Please design the shell, the hand-held body of a three-pin cable connector. x runs back from the mating face, z up from the axis.

- A metal sleeve, Ø15.7, runs inside to x = 32. Its rib, radius 0.9, is centred 7.5 mm off the axis, 45° from the top toward +y. It must not rock.
- The insulator's Ø15.5 flange stops against you at x = 33.
- The male connector covers the sleeve up to x = 13.5.
- On top, a button 3.6 wide sweeps back to x = 21.2.
- An M2 countersunk screw at x = 29.1, head at z = 9.1, pulls the front unit up.
- An insulating tube, Ø13.3 × 8, lies behind the flange.
- The cable boot has a Ø12.2 bead ending at x = 43.4, then a Ø10.4 neck to x = 51.5.
- A saddle closes on you at z = -0.7, with M2 screws at x = 48.6, y = ±7.1.

Pulls reach 50 N. Stay within Ø21. Yearly need: 500,000.

The shell must be stiff, conductive and threaded, with a slot and a cradle in one piece. At this volume that means a zinc die casting, nickel plated, with the two clamp screw holes drilled and tapped.

The bore only narrows toward the rear, so one slide draws it from the front. Its steps stop the flange at x = 33 and hold the boot's bead at x = 43.4.

Draft of 0.7° would leave the sleeve 0.34 mm loose at the mouth. Eight lands, 1.2 mm wide with 0.1° of draft, hold it to 0.03 to 0.06 mm a side.

The outside is 18.6 mm across. The wall is about 1.1 mm at the mouth, but only 0.6 mm over the rib's notch and beside the button slot. The button slot is 4.2 mm wide and open to the front, so the front unit slides in with its button.

Behind the neck the body becomes a half cradle. Two ribs, 1.05 mm high, bite into the boot. Five ribs above and five below give grip.

CAD program (CadQuery, mm):

```python
"""Shell."""

from math import radians, tan
import cadquery as cq

PLAY, DRAFT = 0.1, 0.7
SLOPE = tan(radians(DRAFT))
KEY_ANGLE = -45
KEY_R = 0.9
KEY_AXIS = 7.5
BARREL_T = 0.4
INSERT_END = 33
BORE_DRAFT = 0.55
THREAD = 2
CLEAR_D = 2.4
SCREW_X = 29.1
SCREW_TOP = 9.1
SINK_D = 4.4
SCREW_L = 4
SHELL_R, SHELL_X, SHELL_EDGE, TAPER_X, SHELL_END, TAIL_R = 9.3, 13.5, 0.3, 28, 45.2, 7.5
FLAT_Z, FLAT_END, NOTCH_END, NOTCH_W = 8.5, 22.1, 22.4, 4.2
RIBS, RIB_X, RIB_PITCH, RIB_R, RIB_H, RIB_SPAN, RIB_DRAFT = 5, 33.8, 1.35, 0.6, 0.45, 13, 8
SEAT_R, ROOM_R, ROOM_END, NECK_X, NECK_R = 7.95, 6.8, 41.5, 43.4, 5.2
LANDS, LAND_W, LAND_R, LAND_DRAFT, LAND_X = 8, 1.2, 7.88, 0.1, 13.8  # they carry the barrel along the whole seat
RING_R, RING_CREST, RING_END, RING_LEAN, RING_EDGE = 9.3, 48.4, 51.4, 0.3, 1.6
CLAMP_X = 48.6
CLAMP_Y = 7.1
CLAMP_Z = -0.7
CLAMP_SCREWS = [(CLAMP_X, -CLAMP_Y), (CLAMP_X, CLAMP_Y)]
GRIP_W, GRIP_Z, GRIP_PITCH = 1.2, 4.15, 2.6
CABLE_R = 3.55
BEAD_R = 6.1
X_AXIS = (0, 0, 0), (1, 0, 0)


def ring_section(start):
    """The section of cradle and saddle: a cone that flares from the shell's tail to a round crest."""
    return (
        cq.Sketch()
        .polygon([(start, CABLE_R), (start, TAIL_R), (RING_CREST, RING_R), (RING_END - RING_LEAN, RING_R),
                  (RING_END, CABLE_R), (start, CABLE_R)])
        .vertices(">Y")
        .fillet(RING_EDGE)
    )


def clamp_bore(crest):
    """The bore of cradle and saddle; two ribs, flatter than the arch, come down to the crest."""
    radius = (NECK_R**2 + crest**2) / (2 * crest)
    grips = (
        cq.Workplane("XY", origin=(0, 0, crest - radius))
        .pushPoints([(CLAMP_X + side * GRIP_PITCH / 2, radius + NECK_R / 2) for side in (-1, 1)])
        .slot2D(NECK_R, GRIP_W, 90)
        .revolve(360, *X_AXIS)
    )
    return cq.Workplane("YZ", origin=(SHELL_END, 0, 0)).circle(NECK_R).extrude(RING_R).cut(grips)


def shell_bore():
    """The barrel's seat with its lands and a notch for the key, the wiring room, and the neck that holds the boot."""
    land = (
        cq.Workplane("XZ")
        .polyline([(INSERT_END, LAND_R), (LAND_X + 2 * BARREL_T, LAND_R + (INSERT_END - LAND_X) * tan(radians(LAND_DRAFT))),
                   (LAND_X, LAND_R + BARREL_T), (INSERT_END, LAND_R + BARREL_T)])
        .close()
        .extrude(LAND_W / 2, both=True)
    )
    bore = (
        cq.Workplane("XY")
        .polyline([(SHELL_X, 0), (SHELL_X, SEAT_R + (INSERT_END - SHELL_X) * SLOPE), (INSERT_END, SEAT_R), (INSERT_END, ROOM_R + 2 * PLAY),
                   (ROOM_END, ROOM_R), (ROOM_END, BEAD_R + 2 * PLAY), (NECK_X, BEAD_R + PLAY), (NECK_X, NECK_R + PLAY / 2),
                   (SHELL_END, NECK_R), (SHELL_END, 0)])
        .close()
        .revolve(360, *X_AXIS)
    )
    for k in range(LANDS):
        bore = bore.cut(land.rotate(*X_AXIS, (k + 0.5) * 360 / LANDS))
    key_length = INSERT_END - SHELL_X
    key = (
        cq.Workplane("YZ", origin=(SHELL_X, 0, 0))
        .moveTo(0, KEY_AXIS)
        .circle(KEY_R + PLAY + key_length * tan(radians(BORE_DRAFT)))
        .extrude(key_length, taper=BORE_DRAFT)
        .rotate(*X_AXIS, KEY_ANGLE)
    )
    return bore.union(key)


def shell_casting():
    body = (
        cq.Workplane("XY")
        .moveTo(SHELL_X, 0)
        .lineTo(SHELL_X, SHELL_R - SHELL_EDGE)
        .tangentArcPoint((SHELL_EDGE, SHELL_EDGE))
        .lineTo(TAPER_X, SHELL_R)
        .tangentArcPoint((SHELL_END, TAIL_R), relative=False)
        .lineTo(SHELL_END, 0)
        .close()
        .revolve(360, *X_AXIS)
    )

    # grip ribs above and below
    taper = cq.Edge.makeTangentArc(cq.Vector(TAPER_X, SHELL_R, 0), cq.Vector(1, 0, 0), cq.Vector(SHELL_END, TAIL_R, 0))
    crests = [taper.positionAt((RIB_X + k * RIB_PITCH - TAPER_X) / taper.Length()) for k in range(RIBS)]
    span = (
        cq.Workplane("XY")
        .rect(SHELL_END, RIB_SPAN, centered=(False, True))
        .extrude(SHELL_R + 1, taper=RIB_DRAFT)
        .mirror("XY", union=True)
    )
    ribs = (
        cq.Workplane("XY")
        .pushPoints([(p.x, p.y + RIB_H - RIB_R) for p in crests])
        .circle(RIB_R)
        .revolve(360, *X_AXIS)
        .intersect(span)
    )

    lower_half = cq.Workplane("XY", origin=(SHELL_END, 0, CLAMP_Z)).rect(3 * RING_R, 3 * RING_R).extrude(-2 * RING_R)
    cradle = (
        cq.Workplane("XY")
        .placeSketch(ring_section(SHELL_END))
        .revolve(360, *X_AXIS)
        .intersect(lower_half)
        .cut(clamp_bore(GRIP_Z).rotate(*X_AXIS, 180))
    )

    # flat round the button
    flat = (
        cq.Workplane("XZ")
        .polyline([(0, FLAT_Z), (FLAT_END, FLAT_Z), (FLAT_END + 2, FLAT_Z + 2), (0, FLAT_Z + 2)])
        .close()
        .extrude(SHELL_R, both=True)
    )
    # button slot, open to the front
    notch = cq.Workplane("XY").rect(NOTCH_END, NOTCH_W, centered=(False, True)).extrude(SHELL_R)
    # countersunk screw hole, open above the head
    screw = (
        cq.Workplane("XZ", origin=(SCREW_X, 0, SCREW_TOP))
        .polyline([(0, -SCREW_L), (CLEAR_D / 2, -SCREW_L), (CLEAR_D / 2, (CLEAR_D - SINK_D) / 2),
                   (SINK_D / 2, 0), (SINK_D / 2, SCREW_L), (0, SCREW_L)])
        .close()
        .revolve(360, (0, 0, 0), (0, 1, 0))
    )
    return body.union(ribs).union(cradle).cut(shell_bore()).cut(flat).cut(notch).cut(screw)


result = (
    shell_casting()
    .copyWorkplane(cq.Workplane("XY", origin=(0, 0, CLAMP_Z)))
    .pushPoints(CLAMP_SCREWS)
    .hole(THREAD)
)
```
